Where a servo's lead leaves the housing it gets bent and tugged every time someone unplugs it, and the solder joints lie just inside. The lead needs a guard there that holds it and keeps dust out.

Datum: the lead's axis, at the outer face of the end wall.
- Lead: three cores side by side, 1.45 mm each.
- Opening: 3.1 mm high, centred on the lead, and 6.4 mm wide at its narrowest. It is split between two housing parts, which close on it from above and below.
- Wall: 1.4 mm thick below the opening, 1.3 mm above it.
- The circuit board's edge stands 3.7 mm inside the outer face.
- Some grease may reach it; 0 to 55 °C.
- It is put on the lead before the housing is closed. 20,000 a year.

The opening closes from two sides, so the housing itself can do the clamping. The neck is 3.5 mm high in a 3.1 mm opening. Above and below the cores there are 2.0 mm of rubber in 1.65 mm of room, a squeeze of 18% that grips the lead without glue.

A flange on each side of the wall, 8.6 x 4.5 mm, stops it from being pulled out or pushed in. The inner one ends 2.5 mm inside, short of the board. The neck between them is 1.6 mm long for a wall of 1.4 mm at most.

Outside, a boot runs out to 7.0 mm and tapers from 7.2 x 3.6 to 6.4 x 3.1 mm, so the lead bends in a curve and not at the wall's edge.

NBR stands the grease. The passage, 4.4 x 1.5 mm, is formed by a blade in the mould.

CAD program (CadQuery, mm):

```python
"""Strain relief. Its origin lies on the lead's axis, in the end face of the case."""

import cadquery as cq

END_PLAY = 0.1
EDGE = 0.25
BOTTOM_WALL = 1.4
CORE_D = 1.45
FLANGE, BOOT, BOOT_TIP = (8.6, 4.5), (7.2, 3.6), (6.4, 3.1)  # width, height
NECK = (6.4, 3.5)
PASSAGE = (3 * CORE_D + 0.05, CORE_D + 0.05)
FLANGE_T, INNER_FLANGE_T, BOOT_L = 1.8, 1.0, 7.0


def across(y):
    return cq.Workplane("XZ", origin=(0, y, 0))


def rounded(size, radius):
    return cq.Sketch().rect(*size).vertices().fillet(radius)


flange = (
    across(END_PLAY)
    .placeSketch(rounded(FLANGE, 1.2))
    .extrude(-FLANGE_T)
    .faces(">Y")
    .edges()
    .fillet(0.5)
)
boot = (
    across(BOOT_L)
    .placeSketch(
        rounded(BOOT_TIP, 1.2),
        rounded(BOOT, 1.2).moved(cq.Location(cq.Vector(0, 0, BOOT_L - FLANGE_T))),
    )
    .loft()
    .faces(">Y")
    .edges()
    .fillet(EDGE)
)

# Neck and inner flange
inside = -BOTTOM_WALL - END_PLAY
neck = across(inside).placeSketch(rounded(NECK, 0.5)).extrude(inside - END_PLAY)
inner_flange = across(inside).placeSketch(rounded(FLANGE, 1.2)).extrude(INNER_FLANGE_T)
passage = across(0).slot2D(*PASSAGE).extrude(BOOT_L, both=True)

result = flange.union(boot).union(neck).union(inner_flange).cut(passage)
```
